A plastic nose cone covers the hub of a wind turbine. A post on the end of the shaft has to hold it. Heights run from the shaft's end face.

- Shaft: M8 thread, 15 mm deep, in the middle of its end.
- Cone: a floor 2.5 mm thick with a 9.2 mm hole, its underside at 32 mm. On it lies a rubber washer, 9 x 13 mm and 2 mm thick, then a steel washer 1.6 mm thick and an M6 locknut 7 mm high.
- The nut must be fully tight without crushing the plastic or squeezing the rubber below 1.6 mm.
- The post goes in before the cone and must be tightened with an ordinary spanner.
- Load: a 52.5 m/s gust, 1.69 kPa on a cone 166 mm across, gives 37 N.
- It turns at up to 800 rpm, in damp air.
- 1,500 a year.

The nut has to draw up on metal while the plastic is held only lightly. So the post passes through the cone. A 9 mm tip rises 4.1 mm above the shoulder: 2.5 mm for the floor and 1.6 mm for the squeezed rubber. The steel washer lands on this tip, and more torque can't press the cone harder.

The body is 14 mm bar, 32 mm long, whose shoulder supports the floor round its hole. Two flats, 12 mm apart, take a spanner. Above the tip an M6 thread of 10.5 mm holds washer and nut, with 1.9 mm to spare. Below, a 12 mm M8 stud enters the shaft.

Strength decides little. If the gust's 37 N pushed sideways at the floor, the 6 mm relief of the M8 thread would see 37 N x 34.5 mm / 21 mm³ = 60 MPa. I can therefore choose for easy turning: free-cutting 11SMnPb30, zinc plated against the damp.

The model, in CadQuery:

```python
"""Nose post. M8 into the shaft, with thread-locking compound; its tip passes through the nose, so that the locknut draws up on metal."""

import cadquery as cq

EDGE_BREAK = 0.5
LEAD_IN = 1
SHAFT_END_X = 336
HUB_X = 280
HUB_T = 8
HUB_FACE_X = HUB_X + HUB_T
NOSE_SEAT = 82.5
NOSE_FLOOR = 2.5
NOSE_PAD = (9, 13, 1.6)  # a rubber washer, as squeezed, keeps the cone from rattling
POST_D, POST_FLATS, POST_FLATS_Z = 14, 12, 10
POST_THREAD, POST_THREAD_L, POST_RELIEF_D, POST_RELIEF_W = 8, 12, 6, 2.5
NOSE_THREAD, NOSE_THREAD_L, NOSE_RELIEF_D, NOSE_RELIEF_W = 6, 10.5, 4.6, 2
POST_L = HUB_FACE_X + NOSE_SEAT - NOSE_FLOOR - SHAFT_END_X
POST_TOP = POST_L + NOSE_FLOOR + NOSE_PAD[2]

radius, stud, tip, top = POST_D / 2, POST_THREAD / 2, NOSE_PAD[0] / 2, POST_TOP
nose, end = NOSE_THREAD / 2, top + NOSE_THREAD_L

post = (
    cq.Workplane("XZ")
    .polyline([
        (0, -POST_THREAD_L), (stud - LEAD_IN, -POST_THREAD_L), (stud, LEAD_IN - POST_THREAD_L),
        (stud, -POST_RELIEF_W), (POST_RELIEF_D / 2, -POST_RELIEF_W), (POST_RELIEF_D / 2, 0), (radius - EDGE_BREAK, 0),
        (radius, EDGE_BREAK), (radius, POST_L - EDGE_BREAK), (radius - EDGE_BREAK, POST_L), (tip, POST_L), (tip, top),
        (NOSE_RELIEF_D / 2, top), (NOSE_RELIEF_D / 2, top + NOSE_RELIEF_W), (nose, top + NOSE_RELIEF_W),
        (nose, end - LEAD_IN), (nose - LEAD_IN, end), (0, end),
    ])
    .close()
    .revolve(360, (0, 0, 0), (0, 1, 0))
)

flats = (
    cq.Workplane("XY", origin=(0, 0, POST_FLATS_Z))
    .rarray(POST_FLATS + POST_D, 1, 2, 1)
    .box(POST_D, POST_D, POST_FLATS)
)

result = post.cut(flats)
```
